On a robot tool, a pressure valve and its hoses sit in front of a flat rear plate and need a cover. Distances are from the plate's front face and the tool's axis. The axis lies level; the cover sits beside it, and widths run up and down.

- The plate is 98 mm wide at 79 mm from the axis and narrows to 84 mm at 95 mm. At 141 mm from the axis it bends forward by 55 degrees for another 38 mm. Plate and bent end may close the cover.
- Two M4 screws come through the plate, 79 mm from the axis, one 42 mm above its height and one 42 mm below.
- The valve is 32 x 36 x 17 mm, centred 20 mm before the plate and 113 mm from the axis. It is held from below by two M3 screws 28 mm apart, 99 and 127 mm from the axis.
- Hoses and leads enter from the axis side.
- Three fittings reach into the cover: a connector 13 mm from the plate, 100 mm from the axis; a silencer 15 mm from the plate, 128 mm from the axis; and an air inlet 27 mm from the bent end, midway along it and 5 mm above the axis.
- A bundle leaves at the far front corner, 24 mm below the axis and 35 degrees off its direction, through a grommet for a 12 mm hole in a 2.5 mm wall.
- An 8 mm bulkhead throttle points forward, 136 mm from the axis and 6 mm below its height.
- 100 a year, with no mould.

With no mould to pay for, I sinter the housing in PA12, which also allows a slanted wall and bosses in one piece.

It is a box open toward the plate and its bent end, so the sheet metal forms two of its sides. It is 45 mm deep and 84 mm wide, as wide as the plate's bent end. The grommet wants a 2.5 mm wall, and I use that thickness throughout.

The far front corner is cut off by a wall that stands square to the leaving bundle, so the 12 mm hole is round and the lines leave straight. On the axis side, a window of 28 x 52 mm lets all hoses and leads in. The throttle has an 8.5 mm hole in the front wall.

Screws would strip a thread in nylon, so two corner bosses, 11 mm across, have 5.6 mm holes for heat-set M4 inserts. Two 3.4 mm holes in the lower wall hold the valve.

CAD program (build123d, mm):

```python
"""Valve housing. Open toward the rear plate and its bent end, which close it.

The tool's axis is the X axis, with the plate's front face at x = 192 and forward toward -X.
Distances from the axis run toward -Y, and Z is up.
"""

from build123d import *

CLEAR = {3: 3.4, 4: 4.5, 5: 5.5, 6: 6.6, 8: 9}
INSERT_HOLE, INSERT_L = 5.6, 8  # for heat-set M4 inserts with a 6.3 knurl
AXIS_Z = 66
BASE_X = 162
BASE_T = 30
REAR_X = BASE_X + BASE_T
REAR_T = 3
REAR_TAIL_HALF = 42
TAIL_BEND_Y = -141
TAIL_ANGLE = 55
TAIL_L = 38
HOUSING_SCREWS = [(-79, -42), (-79, 42)]
HOUSING_X, HOUSING_Y, HOUSING_WALL = 147, -82, 2.5
PRESSURE_VALVE_AT = (172, -113)
PRESSURE_VALVE_SCREWS = [(0, -14), (0, 14)]
UMBILICAL_A = 159
UMBILICAL_H = -24
UMBILICAL_HOLE = 12
THROTTLE_Y = -136
THROTTLE_H = -6
DECK_HOME, DECK_TURN = (57.5, -27), -55
SUB = Mode.SUBTRACT
DOWN = (Align.CENTER, Align.CENTER, Align.MAX)
FLIP = Rot(180, 0, 0)


def aim(origin, z_dir, x_dir=None):
    return Location(Plane(origin, x_dir=x_dir, z_dir=z_dir))


def point(frame, *at):
    return tuple((frame * Pos(*at)).position)


AXIAL = aim((0, 0, AXIS_Z), (1, 0, 0), (0, 1, 0))
DECK = Pos(*DECK_HOME) * Rot(0, 0, DECK_TURN)
TAIL = Pos(TAIL_BEND_Y, 0, -REAR_T) * Rot(0, -TAIL_ANGLE, 0) * Pos(0, 0, REAR_T)  # inner face of the rear plate's bent end
REAR = AXIAL * Pos(0, 0, REAR_X)


def outline(*corners):
    """A polygon through (x, y) or (x, y, corner radius)."""
    with BuildSketch(mode=Mode.PRIVATE) as sketch:
        points = [c[:2] for c in corners]
        turning = sum(p[0] * q[1] - p[1] * q[0] for p, q in zip(points, points[1:] + points[:1]))
        Polygon(*(points if turning > 0 else points[::-1]), align=None)
        for corner in corners:
            if len(corner) == 3:
                fillet(sketch.vertices().sort_by_distance((*corner[:2], 0))[0], corner[2])
    return sketch.sketch


def bored(d, depth):
    Cylinder(d / 2, depth, align=DOWN, mode=SUB)


def below(z, *places):
    return [Pos(*p, z) * FLIP for p in places]


def insert_holes(*places):
    with Locations(*places):
        bored(INSERT_HOLE, INSERT_L + 1.5)


w, h = HOUSING_WALL, REAR_TAIL_HALF

def tail(along, inward):
    return point(REAR * TAIL, -along, 0, -inward)[:2]

with BuildPart() as part:
    extrude(outline((REAR_X, HOUSING_Y), (HOUSING_X + 8, HOUSING_Y, 4), (HOUSING_X, HOUSING_Y - 8, 4), (HOUSING_X, -147, 5), tail(TAIL_L - 0.5, 0.3), tail(0, 0.3), (REAR_X, TAIL_BEND_Y + 1)), h, both=True)
    extrude(outline((REAR_X + 1, HOUSING_Y - w), (HOUSING_X + 9, HOUSING_Y - w), (HOUSING_X + w, HOUSING_Y - 9), (HOUSING_X + w, -146.2, 3), tail(TAIL_L - 0.5 - w, -1), tail(-3, -1)), h - w, both=True, mode=SUB)
    bosses = [aim((REAR_X, y, z), (1, 0, 0)) for y, z in HOUSING_SCREWS]
    with Locations(*bosses):
        Cylinder(5.5, 11, align=DOWN)
    insert_holes(*bosses)
    with Locations((173, HOUSING_Y, -8)):
        Box(28, 3 * w, 52, mode=SUB)  # window for hoses and leads
    with Locations(aim((HOUSING_X, THROTTLE_Y, THROTTLE_H), (-1, 0, 0))):
        bored(8.5, w + 0.5)
    with Locations(DECK * aim((UMBILICAL_A, 0, UMBILICAL_H), (0, -1, 0))):
        bored(UMBILICAL_HOLE, 9)
    with Locations(*[Pos(*PRESSURE_VALVE_AT) * p for p in below(-h, *PRESSURE_VALVE_SCREWS)]):
        bored(CLEAR[3], w)

result = part.part
```
